Behind a window in a machine's front, one panel holds the heater controls.

- It fits between two posts whose facing sides are 545 mm apart. Each side has M5 threads at heights 0 and 240 mm, 38 mm behind the posts' front. The panel's face lies 22 mm behind that front.
- Positions are from the left post and the lower threads.
- Eight controllers, cut-out 45 mm square: 88, 203 and 318 at height 180; 88 and 145 at 108; 88, 145 and 203 at 37.
- A spare place at 203, 108 gets a plate with M3 holes 41 mm square.
- Three breakers at 137, 252 and 367, height 180: a 16 mm hole 5 mm higher, and the breaker's own M3 threads 18 × 42 mm apart, centred 9 mm to the right.
- Six buttons, cut-out 22 mm square: 261, 317 and 373 at heights 108 and 37.
- Snap catches suit a 3 mm panel. Fittings weigh 1.6 kg.
- The breakers carry 200 V, so the panel needs an earth: an M6 stud on its back at 170, height 235.
- 12 a year.

Eighteen places for controls have to sit in one plane between two posts. The snap catches fix the thickness at 3 mm. At that thickness 5052 aluminium weighs a third of steel, and the 1.6 kg of fittings ask for no more strength.

The posts' threads face each other, so I fold both ends back 26 mm and screw through these flanges. The panel then needs no brackets. It is 543 mm wide, which leaves 1 mm at each post: at 545 mm, the whole gap between them, it would not go in with its coat on. The coat takes up to 0.1 mm of each clearance, so 0.8 mm of shim washers goes between flange and post at each screw. The screw holes lie 16 mm behind the face. With a 4 mm inside radius the bend ends at 7 mm, so a 9.5 mm screw head still sits on flat metal. Top and bottom edges stay plain.

A laser cuts every opening in one run, which keeps the rows true to each other. The breakers bring their own threads and get 3.4 mm holes. The spare place has a 40 mm hole and four M3 threads, six turns each in 3 mm, for its blanking plate. The breakers carry 200 V, and a coated panel makes no sure contact with the posts, so an M6 aluminium weld stud goes on the back before coating. Its collar, 14 mm across and 5 mm high, gives the earth wire's ring a bare seat. The panel is powder coated, with the threads and the stud masked.

The part in CadQuery (millimetres):

```python
"""Heater panel.

The origin is the middle of its face, 272.5 from the left post and 120 above the lower threads; x runs right, y up and z out to the front.
The places listed below count from the machine's middle and the floor: there the left post's side lies at -520 and the lower threads at 1615.
"""

import cadquery as cq

WIDTH = 1180
HALF = WIDTH / 2
FOLD = 20
CLEAR = {3: 3.4, 5: 5.5}  # clearance holes by thread


def corners(w, h, u=0, v=0):
    return [(u + i * w / 2, v + j * h / 2) for j in (-1, 1) for i in (-1, 1)]


def spread(pattern, centres):
    return [(u + du, v + dv) for u, v in centres for du, dv in pattern]


def pan(w, h, depth, t, r):
    """A sheet of w x h overall, its outer face at z = 0, folded down on the east and west sides at an inside radius of r."""
    base = cq.Workplane("XY", origin=(0, 0, -depth))
    outer = base.box(w, h, depth, centered=(True, True, False)).edges("|Y and >Z").fillet(r + t)
    inner = base.box(w - 2 * t, h, depth - t, centered=(True, True, False)).edges("|Y and >Z").fillet(r)
    return outer.cut(inner)


TUBE = 50
SIDE_X, MID_X = HALF - FOLD - TUBE / 2, 50
INNER_X = SIDE_X - TUBE / 2
RACK_T = 3
HEATER_PANEL_Z, HEATER_PANEL_SCREW_Y, HEATER_PANEL_SCREW_Z = 1735, 58, (1615, 1855)


def within(c, points):
    """Places on the wall, seen from the middle of a cover or panel."""
    u0, u1, v0, v1 = c
    return spread(points, [(-(u0 + u1) / 2, -(v0 + v1) / 2)])


HEATER_FACE_Y, HEATER_PANEL_T = 42, 3
POST_PLAY = 1  # left at each post for the coat; shim washers take it up at the screws
HEATER_PANEL = (POST_PLAY - INNER_X, MID_X - TUBE / 2 - POST_PLAY, HEATER_PANEL_Z - 150, HEATER_PANEL_Z + 150)  # u0, u1, v0, v1
EARTH_STUD_AT, EARTH_COLLAR, EARTH_THREAD = (-350, 1850), (14, 5), (6, 10)  # collar and M6 thread: diameter, length
CONTROLLER_CUT = 45
BUTTON_CUT = 22
BLANK_HOLES, PROTECTOR_HOLES = corners(41, 41), corners(18, 42, 9, 0)
HEATER_ROWS = (1795, 1723, 1652)
HEATER = {
    "controllers": [*((u, HEATER_ROWS[0]) for u in (-432, -317, -202)), *((u, v) for u in (-432, -375) for v in HEATER_ROWS[1:]), (-317, HEATER_ROWS[2])],
    "blanks": [(-317, HEATER_ROWS[1])],
    "protectors": [(u, HEATER_ROWS[0]) for u in (-383, -268, -153)],
    "green": [(-259, v) for v in HEATER_ROWS[1:]],
    "red": [(-203, v) for v in HEATER_ROWS[1:]],
    "white": [(-147, v) for v in HEATER_ROWS[1:]],
}


def fitting_holes(panel, c, f):
    return (
        panel.copyWorkplane(cq.Workplane("XY"))
        .pushPoints(within(c, f["controllers"])).rect(CONTROLLER_CUT, CONTROLLER_CUT).cutBlind(-RACK_T)
        .pushPoints(within(c, f["blanks"])).circle(40 / 2).cutBlind(-RACK_T)
        .pushPoints(within(c, spread(BLANK_HOLES, f["blanks"]))).circle(3 / 2).cutBlind(-RACK_T)
        .pushPoints(within(c, spread([(0, 5)], f["protectors"]))).circle(16 / 2).cutBlind(-RACK_T)
        .pushPoints(within(c, spread(PROTECTOR_HOLES, f["protectors"]))).circle(CLEAR[3] / 2).cutBlind(-RACK_T)
        .pushPoints(within(c, f["green"] + f["red"] + f["white"])).rect(BUTTON_CUT, BUTTON_CUT).cutBlind(-RACK_T)
    )


def make_heater_panel():
    u0, u1, v0, v1 = HEATER_PANEL
    panel = pan(u1 - u0, v1 - v0, 26, HEATER_PANEL_T, 4)
    panel = fitting_holes(panel, HEATER_PANEL, HEATER)
    screws = (
        cq.Workplane("YZ")
        .pushPoints([(z - HEATER_PANEL_Z, HEATER_FACE_Y - HEATER_PANEL_SCREW_Y) for z in HEATER_PANEL_SCREW_Z])
        .circle(CLEAR[5] / 2)
        .extrude(WIDTH, both=True)
    )
    x, y = within(HEATER_PANEL, [EARTH_STUD_AT])[0]
    stud = (
        cq.Workplane("XY", origin=(x, y, -HEATER_PANEL_T))
        .circle(EARTH_COLLAR[0] / 2).extrude(-EARTH_COLLAR[1])
        .faces("<Z").workplane().circle(EARTH_THREAD[0] / 2).extrude(EARTH_THREAD[1])
    )
    return panel.cut(screws).union(stud)  # the stud comes last, as the cut for the screws would nick it


result = make_heater_panel()
```
